The needle's direction in an MRI positioner is only as good as this tube. It guides a Ø1.4 needle and tilts with a small slider about a pivot. All heights are above the pivot, along the needle.

- 42 to 49.5: slider of printed resin, bore Ø5. The guide is fixed here and pushes down on it with up to 10 N.
- About 35: three rubber bellows come within 4.1 mm of the axis.
- 51.4 to 59.1: locking sleeve, bore Ø6.
- 59.8 to 65.8: eye of a measuring arm, bore Ø6, which turns round the guide.
- 65.9 to 78.4: hand cap, bore Ø6.05, which spins.
- From 70 up: a bush, Ø3.45, fixed inside the guide. It has its own Ø1.5 needle bore, and its head starts at 78.4.

Side load at 81 is 4 N with only sleeve and slider helping, or 20 N in a knock with the eye as support. No metal. 20 a year.

Straightness and a true bore call for turning. I use ABS bar because the guide is glued to two neighbours, and ABS bonds where acetal hardly does.

The needle touches only a reamed Ø1.5 land, from 20 to 36, and the bush at the top. Some 0.1 mm of play over about 60 mm lets it lean by only 0.1°. Between them the bore is relieved to Ø3.5. The relief ends in the drill's cone, which leads the needle into the land.

Outside, the shank is Ø5.97 from 49.5 to 78, for sleeve, eye and cap. Below it a Ø4.95 seat is bonded into the slider, and the shoulder between them takes the 10 N. At 35 this seat stands 1.6 mm clear of the bellows at rest, and below 33 the tip narrows to Ø3.9.

The seat's top is the weak section, with a wall of 0.7 mm. There 4 N × 31.5 mm bends it with 14 MPa. In a knock, 20 N × 15 mm above the eye gives 16 MPa in the shank. The seat's top bears more if the sleeve is not locked: the pivot then takes 20 N × 15.2 / 65.8 = 4.6 N, and 4.6 N × 49.5 mm bends the seat with 26 MPa. ABS yields at some 40 MPa, so it holds.

The model, in CadQuery:

```python
"""Needle guide. Its bore passes a 1.4 mm instrument; the relief ends in the drill's point, which leads the needle into the land. It swivels in the encoding arm's eye."""

import math
import cadquery as cq

GUIDE_D, GUIDE_TIP_D, GUIDE_BORE, GUIDE_LOW, GUIDE_TOP = 6, 3.9, 1.5, 20, 78
GUIDE_SEAT_D, GUIDE_SEAT_LOW, GUIDE_STEP, GUIDE_GLUE = 5, 34, 49.5, 0.05  # it is bonded into the slider up to this shoulder
GUIDE_RELIEF_D, GUIDE_LAND = 3.5, 16  # the needle runs in two reamed lands, one in the guide's tip and one in its bush


def turned(points):
    """A profile of (radius, z) revolved about z."""
    return cq.Workplane("XZ").polyline(points).close().revolve(360, (0, 0, 0), (0, 1, 0))


GUIDE_PLAY = 0.03
SEAT_R = (GUIDE_SEAT_D - GUIDE_GLUE) / 2
SHANK_R = (GUIDE_D - GUIDE_PLAY) / 2
GUIDE_STEM = [(GUIDE_TIP_D / 2 - 0.3, GUIDE_LOW), (GUIDE_TIP_D / 2, GUIDE_LOW + 0.3), (GUIDE_TIP_D / 2, GUIDE_SEAT_LOW - 1), (SEAT_R, GUIDE_SEAT_LOW), (SEAT_R, GUIDE_STEP)]
GUIDE_SHANK = [(SHANK_R, GUIDE_STEP), (SHANK_R, GUIDE_TOP - 0.3), (SHANK_R - 0.3, GUIDE_TOP)]

land_top, r = GUIDE_LOW + GUIDE_LAND, GUIDE_RELIEF_D / 2
relief = turned([(0, land_top), (r, land_top + r / math.tan(math.radians(59))), (r, GUIDE_TOP), (0, GUIDE_TOP)])
guide = (
    turned([(0, GUIDE_LOW), *GUIDE_STEM, *GUIDE_SHANK, (0, GUIDE_TOP)])
    .cut(relief)
    .faces("<Z")
    .workplane(origin=(0, 0, GUIDE_LOW))
    .hole(GUIDE_BORE)
)

result = guide
```
